- Job: the seat into which one straight length of an inflatable boat's port collar is glued.
- Collar: 480 mm outside diameter; this length measures 830 mm along its axis, between two mitre planes.
- Mitres: tilted 4.3° aft and 3.6° forward from square, both shortening the inboard side.
- Hull side plate, welded to the seat's back: it meets the collar's round about 53° below the inboard level at the aft end and 66° at the forward end.
- The next seats are butt-welded at both mitres. The aft one runs from 0° to 65° below the inboard level, the forward one from 30° to 90°.
- Load: the lift of this length when fully under water, 1.5 kN.
- Sea water and sun; hands and fabric touch the free edges.
- Ten a year. The plate rolls make only cylinders.

The collar length is a plain cylinder, so the seat can be one too: 5052 plate, laser-cut and rolled to 240 mm inside radius. It is 3 mm thick.

I let it run from 20° to 80° below the inboard level. That keeps the side plate's weld inside the seat from end to end, with about 14° to spare at the lower edge. The arc is 251 mm wide and gives about 0.2 m² of glue, so 1.5 kN of lift is only some 7 kPa on average.

The ends follow the mitre planes, which makes the upper edge about 25 mm shorter than the lower. They stay square where the butt welds run. The two long edges lie against fabric and open to hands, so both are filed to a 0.3 mm chamfer on each face.

The next seats don't cover the ends fully. The lowest 15° of the aft end, 63 mm, and the top 10° of the forward end, 42 mm, stay bare, and left square they would be sharp against the fabric and open to hands. So these two stretches are filed to the same 0.3 mm chamfer on each face before the collar is glued in.

CAD program (CadQuery, mm):

```python
"""Port shoulder cradle, drawn as its starboard twin and mirrored at the end.

The finished part has its origin on the collar's axis at the aft mitre: z forward along the axis, y up, x outboard.
"""

import math
import cadquery as cq

Z = cq.Vector(0, 0, 1)
WELD_GAP = 0.1
EDGE_BREAK = 0.3  # milled or filed on pieces too long for the tumbler


def sin(degrees):
    return math.sin(math.radians(degrees))


def cos(degrees):
    return math.cos(math.radians(degrees))


def tan(degrees):
    return math.tan(math.radians(degrees))


TUBE_R = 240
COLLAR_PLAN = [(805, -300), (805, 1400), (705, 2450), (505, 3250), (330, 3700), (185, 3950)]  # seams on the centre line
STERN_Z, WAIST_Z, SHEER = 762, 828, 6.4  # heights of the first two seams, and the rise ahead of them
NODES = [cq.Vector(x, y, WAIST_Z + (y - COLLAR_PLAN[1][1]) * tan(SHEER) if k else STERN_Z) for k, (x, y) in enumerate(COLLAR_PLAN)]
CRADLE_T = 3
CRADLE_ARCS = [(-10, 46), (0, 65), (20, 80), (30, 90), (35, 95), (40, 100)]  # down from the inboard level


def heading(k):
    return (NODES[k + 1] - NODES[k]).normalized()


k = 2
first, last = CRADLE_ARCS[k]
length = (NODES[k + 1] - NODES[k]).Length
level = cq.Plane(NODES[k], Z.cross(heading(k)), heading(k))  # z along the sleeve, x level and inboard, y up


def mitre(n, end):
    """The plane of the plate's aft (-1) or forward (1) end, set back from its seam, in the sleeve's frame."""
    back = WELD_GAP / 2 + CRADLE_T * math.sin(heading(n).getAngle(heading(n - 1)) / 2) * cos(CRADLE_ARCS[n][0])
    normal = (heading(n - 1) + heading(n)).normalized()
    point = NODES[n] - normal * (end * back)
    origin = level.toLocalCoords(point)
    return cq.Plane(origin, (1, 0, 0), level.toLocalCoords(point + normal) - origin)


def rim_point(plane, r, angle):
    """A point on the edge of an end, on the collar face or the back."""
    x, y = TUBE_R * cos(angle), -TUBE_R * sin(angle)
    o, n = plane.origin, plane.zDir
    z = o.z - (n.x * (x - o.x) + n.y * (y - o.y)) / n.z
    return cq.Vector(r * cos(angle), -r * sin(angle), z)


def end_bar(plane, r, side, start_angle, end_angle, end):
    """A bar that cuts a chamfer on one edge of an end, aft (-1) or forward (1), over an arc."""
    path = cq.Edge.makeThreePointArc(
        *[rim_point(plane, r, a) for a in (start_angle, (start_angle + end_angle) / 2, end_angle)]
    )
    start, along = path.startPoint(), path.tangentAt(0)
    outward = cq.Vector(start.x, start.y, 0).normalized() * side + Z * end
    return (
        cq.Workplane(cq.Plane(start, outward - along * outward.dot(along), along))
        .center(1 - EDGE_BREAK / math.sqrt(2), 0)
        .rect(2, 2)
        .sweep(cq.Wire.assembleEdges([path]))
    )


aft = mitre(k, -1)
forward = mitre(k + 1, 1)

# A sector of the collar between the mitres; the plate is rolled to its round face
collar = (
    cq.Workplane("XY", origin=(0, 0, -TUBE_R))
    .cylinder(length + 2 * TUBE_R, TUBE_R, angle=last - first, centered=(True, True, False))
    .rotate((0, 0, 0), (0, 0, 1), -last)
    .cut(cq.Workplane(aft).rect(2000, 2000).extrude(-1000))
    .cut(cq.Workplane(forward).rect(2000, 2000).extrude(1000))
)
flange = cq.Workplane(obj=collar.faces("%CYLINDER").val().thicken(CRADLE_T))

# The long edges are chamfered; its ends stay square for the butt welds
flange = flange.edges().filter(lambda edge: edge.Length() > 500).chamfer(EDGE_BREAK)

# but are chamfered where the next cradles leave them bare; the bars run 2 degrees past the corners
for r, side in [(TUBE_R, -1), (TUBE_R + CRADLE_T, 1)]:
    flange = flange.cut(end_bar(aft, r, side, CRADLE_ARCS[k - 1][1], last + 2, -1))
    flange = flange.cut(end_bar(forward, r, side, first - 2, CRADLE_ARCS[k + 1][0], 1))

result = flange.mirror("YZ")
```
